Four motor leads, each 5 mm thick, enter an aluminium tube that runs through a robot's hollow forearm drive. The tube turns up to 180° either way, and the leads twist and slide at its rear end. That end is a bare edge, 19 mm outside and 16 mm inside. Give the leads a safe way in.

From the tube's end:
- forward, a belt pulley ends 6.5 mm away. It spins round the tube at up to 4,400 rpm, and its rear has an open recess, 35 mm across, with six screw heads. Leads must never get into it.
- rearward, a sheet-metal tab stands 22 mm away; the leads are tied there and come in from above.

The place is dry and closed. The part must go on by hand pressure from the rear after the drive is built. We need 300 a year.

Acetal is kind to cable jackets and slides without grease, so the bush is turned from acetal rod. At 300 a year a mould would not pay.

The leads come in at an angle, so the mouth opens from 15.5 to 27 mm over a length of 9 mm, on a 10 mm radius. Four 5 mm leads side by side need a 12.1 mm circle, which passes easily. The bore is 0.5 mm smaller than the tube's, so the leads lie on plastic and never on the metal edge.

The front is a socket, 5.5 mm deep, whose mouth is 0.1 mm tighter than the 19 mm tube. It presses on from the rear and needs no screw or glue. In a solid 38 mm ring, tight over its whole depth, that would take about 350 N (6.6 N/mm² on 270 mm² of tube, at a friction of 0.2), which is too much for a hand. So a groove in the front face, from 22 to 30 mm across, leaves a lip 1.5 mm thick round the tube. Only the lip's first 2 mm are tight; behind them, toward its stiff root, the socket is 19.2 mm wide and clears the tube. The tight land presses with 2 N/mm² on 90 mm² of tube, which makes 36 N. The lip behind it has to open too, which at most triples that, so the bush goes on cold with a firm push of about 110 N or less. A much lighter press would come loose: in a drive at 60 °C the acetal outgrows the aluminium tube by 0.07 mm, which leaves 0.03 mm of the 0.1.

An outside diameter of 38 mm covers the pulley's 35 mm recess, and the bush stops 1 mm short of the pulley. A lead cannot slip through that gap to the screw heads.

The part in CadQuery (millimetres):

```python
"""Liner bush."""

import math
import cadquery as cq

EDGE = 0.5
BUSH_PRESS = 0.1
LINER_D = 19
MOUTH_D, MOUTH_BORE, MOUTH_GRIP, MOUTH_L, MOUTH_FLARE = 38, 15.5, 5.5, 9, 10  # the acetal bush on its rear end
MOUTH_LAND, MOUTH_RELIEF, MOUTH_LIP, MOUTH_GROOVE = 2, 19.2, 22, 30  # length of its tight land; diameters of the clear socket behind that, of the thin lip, and of the groove round the lip

MOUTH_SEAT_R, MOUTH_RIM_R = (LINER_D - BUSH_PRESS) / 2, MOUTH_BORE / 2 + MOUTH_FLARE - math.sqrt(MOUTH_FLARE**2 - MOUTH_L**2)

bush = (
    cq.Workplane("XZ")
    .moveTo(MOUTH_BORE / 2, 0)
    .radiusArc((MOUTH_RIM_R, MOUTH_L), MOUTH_FLARE)
    .lineTo(MOUTH_D / 2 - EDGE, MOUTH_L)
    .lineTo(MOUTH_D / 2, MOUTH_L - EDGE)
    .lineTo(MOUTH_D / 2, EDGE - MOUTH_GRIP)
    .lineTo(MOUTH_D / 2 - EDGE, -MOUTH_GRIP)
    .lineTo(MOUTH_SEAT_R + EDGE, -MOUTH_GRIP)
    .lineTo(MOUTH_SEAT_R, EDGE - MOUTH_GRIP)
    .lineTo(MOUTH_SEAT_R, MOUTH_LAND - MOUTH_GRIP)
    .lineTo(MOUTH_RELIEF / 2, MOUTH_LAND - MOUTH_GRIP)
    .lineTo(MOUTH_RELIEF / 2, 0)
    .close()
    .revolve(360, (0, 0, 0), (0, 1, 0))
)

# the groove that leaves a thin lip round the tube, so that the bush goes on by hand
groove = (
    cq.Workplane("XY", origin=(0, 0, -MOUTH_GRIP))
    .circle(MOUTH_GROOVE / 2)
    .circle(MOUTH_LIP / 2)
    .extrude(MOUTH_GRIP)
)

result = bush.cut(groove)
```
